A small solar toy takes its drive from a coreless motor that turns at 8,000 rpm and stalls at 0.07 mN m. We need the first gear on its plain 0.8 mm steel shaft, which stands 3.7 mm out of the can's face; a nose round the shaft takes up the first 0.5 mm. It drives an acetal gear with 38 teeth of module 0.4, pressure angle 20 degrees and a profile shift of -0.3, on an axis 9.2 mm away. That gear's 1.2 mm face starts 0.7 mm from the can and floats 0.15 mm each way. The reduction is 4.75 : 1. It runs dry, the factory fits it for good, and 200,000 are needed a year.

A reduction of 4.75 from 38 teeth means 8 teeth, and a pitch circle of only 3.2 mm. With a profile shift of +0.3, which matches the gear's -0.3 and keeps the 9.2 mm centres, the teeth are thicker at the root. The tips are topped by 0.03 mm to keep a land.

Acetal runs dry against the other gear, and moulding gives the teeth and bore in one shot, gated on the end.

The bore is 0.77 mm for a 0.8 mm shaft. Its limits of +0.02 and -0.04 keep between 0.01 and 0.07 mm of squeeze, so this one hole is held closer than general moulding tolerance. The grip has to carry only 0.07 mN m / 0.4 mm = 0.18 N at the shaft's surface. A length of 3 mm fills the shaft from 0.2 mm above the nose to its end, and covers at least 1.05 mm of the other gear's 1.2 mm face throughout its float.

The part in CadQuery (millimetres):

```python
"""Motor pinion, along z. Its end at z = 0 has the bore's lead-in and faces the can, 0.7 mm from the can's face."""

from math import acos, cos, degrees, pi, radians, sin, tan
import cadquery as cq


def polar(length, angle):
    return (length * cos(radians(angle)), length * sin(radians(angle)))


LEAD = 0.3  # lead-in of the bore
MODULE = 0.4
PRESSURE_ANGLE = 20
SHIFT = 0.3  # plus on pinions, minus on wheels
BACKLASH, TOPPING = 0.08, 0.03
MOTOR_TEETH = 8
MOTOR_PINION_L = 3
MOTOR_PINION_BORE = 0.77


def bore(d, depth):
    """The room of a plain bore along z: a lead-in, and a straight end that fits."""
    return (
        cq.Workplane("XZ")
        .polyline([(0, 0), (d / 2 + LEAD, 0), (d / 2, LEAD), (d / 2, depth), (0, depth)])
        .close()
        .revolve(360, (0, 0, 0), (0, 1, 0))
    )


def teeth(count, shift, module=MODULE, backlash=BACKLASH):
    """An involute gear's outline, with a tooth on +x."""
    angle = radians(PRESSURE_ANGLE)
    pitch = module * count / 2
    base, root = pitch * cos(angle), pitch - module * (1.25 - shift)
    tip = pitch + module * (1 + shift) - TOPPING  # small pinions are topped, to keep a land
    middle = (base + tip) / 2

    def half(r):
        lean = acos(base / r)
        return degrees((module * (pi / 2 + 2 * shift * tan(angle)) - backlash / 2) / (2 * pitch) + tan(angle) - angle - tan(lean) + lean)

    step = 360 / count
    sketch = cq.Workplane("XY").moveTo(*polar(root, -half(base)))
    for a in (k * step for k in range(count)):
        sketch = (
            sketch
            .lineTo(*polar(base, a - half(base)))
            .threePointArc(polar(middle, a - half(middle)), polar(tip, a - half(tip)))
            .threePointArc(polar(tip, a), polar(tip, a + half(tip)))
            .threePointArc(polar(middle, a + half(middle)), polar(base, a + half(base)))
            .lineTo(*polar(root, a + half(base)))
            .threePointArc(polar(root, a + step / 2), polar(root, a + step - half(base)))
        )
    return sketch.close()


result = teeth(MOTOR_TEETH, SHIFT).extrude(MOTOR_PINION_L).cut(bore(MOTOR_PINION_BORE, MOTOR_PINION_L))
```
